A strap goes round a suitcase handle, and this part closes the loop. One end of the strap, 20 mm wide and 1 mm thick, is sewn through it. Its other side is fastened by hand to the base of a triangular ring, and must hold under load yet lift off when the strap is slack. The ring's wire is 2.8 mm thick and already wrapped in the strap's other end, so what has to be gripped is 5.0 mm across. Inside, the ring is 21 mm wide at its base and about 18 mm wide 6 mm above the base wire's centre. This leg of the strap carries half of 490 N, or 245 N. It is handled by travellers, indoors and dry. Plan for 300,000 a year.

A curled tongue needs no moving parts, and the bag's own pull seats it. The clasp is stamped from 1.5 mm C45 steel, curled over a mandrel, hardened, tumbled and nickel plated, so that no sharp edge meets fingers or webbing.

The curl is 5.2 mm wide inside and ends in a straight return of 6 mm, which keeps it on the ring until it is pushed off. The tongue is 12.5 mm wide and passes between the ring's narrowing sides. It bends under 245 x 3.35 = 820 N·mm, or 175 MPa before the curve's effect, which hardened C45 takes easily.

Below 2 mm radii the plate widens to 26 mm, for a slot of 21 x 4 mm. That gives the webbing 1 mm of play in width and room for its thickness. The bar under the slot is 3.5 mm deep and sees at most 245 x 21 / 8 / 3.06 = 210 MPa.

CAD program (CadQuery, mm):

```python
"""Clasp."""

import cadquery as cq

RING_D = 2.8
STRAP_T = 1
CLASP_T, TONGUE, CLASP_W, SHOULDER, CLASP_L = 1.5, 12.5, 26, 14, 25
CLASP_R, SHOULDER_R = 4, 2
CLASP_RETURN = 6
SLOT_AT, SLOT_H, SLOT_L, SLOT_R = 17.5, 4, 21, 0.8
LOOP_R = (RING_D + STRAP_T) / 2 + 0.1
CURL_R = LOOP_R + (STRAP_T + CLASP_T) / 2 + 0.1


def strip(thickness):
    """The strip, bent around the curl, at the clasp's full width."""
    outer, inner = CURL_R + thickness / 2, CURL_R - thickness / 2
    return (
        cq.Workplane("XY")
        .workplane(offset=-CLASP_W / 2)
        .moveTo(CLASP_L, -outer)
        .lineTo(0, -outer)
        .threePointArc((-outer, 0), (0, outer))
        .lineTo(CLASP_RETURN, outer)
        .lineTo(CLASP_RETURN, inner)
        .lineTo(0, inner)
        .threePointArc((-inner, 0), (0, -inner))
        .lineTo(CLASP_L, -inner)
        .close()
        .extrude(CLASP_W)
    )


def clasp_outline(top):
    """The clasp from the front: x runs down from the ring's base, and the tongue reaches up to top."""
    half = [(top, TONGUE / 2), (SHOULDER, TONGUE / 2), (SHOULDER, CLASP_W / 2), (CLASP_L, CLASP_W / 2)]
    depth = 4 * CURL_R
    slot = (
        cq.Workplane("XY")
        .box(SLOT_H, depth, SLOT_L)
        .edges("|Y")
        .fillet(SLOT_R)
        .translate((SLOT_AT + SLOT_H / 2, 0, 0))
    )
    return (
        cq.Workplane("XZ")
        .workplane(offset=-depth / 2)
        .polyline([(x, -y) for x, y in half] + half[::-1])
        .close()
        .extrude(depth)
        .edges("|Y")
        .filter(lambda e: abs(e.Center().z) < TONGUE / 2 + 1 and abs(e.Center().x - SHOULDER) < 0.1)
        .fillet(SHOULDER_R)
        .edges("|Y and (>Z or <Z)")
        .fillet(CLASP_R)
        .cut(slot)
    )


result = strip(CLASP_T).intersect(clasp_outline(-2 * CURL_R))
```
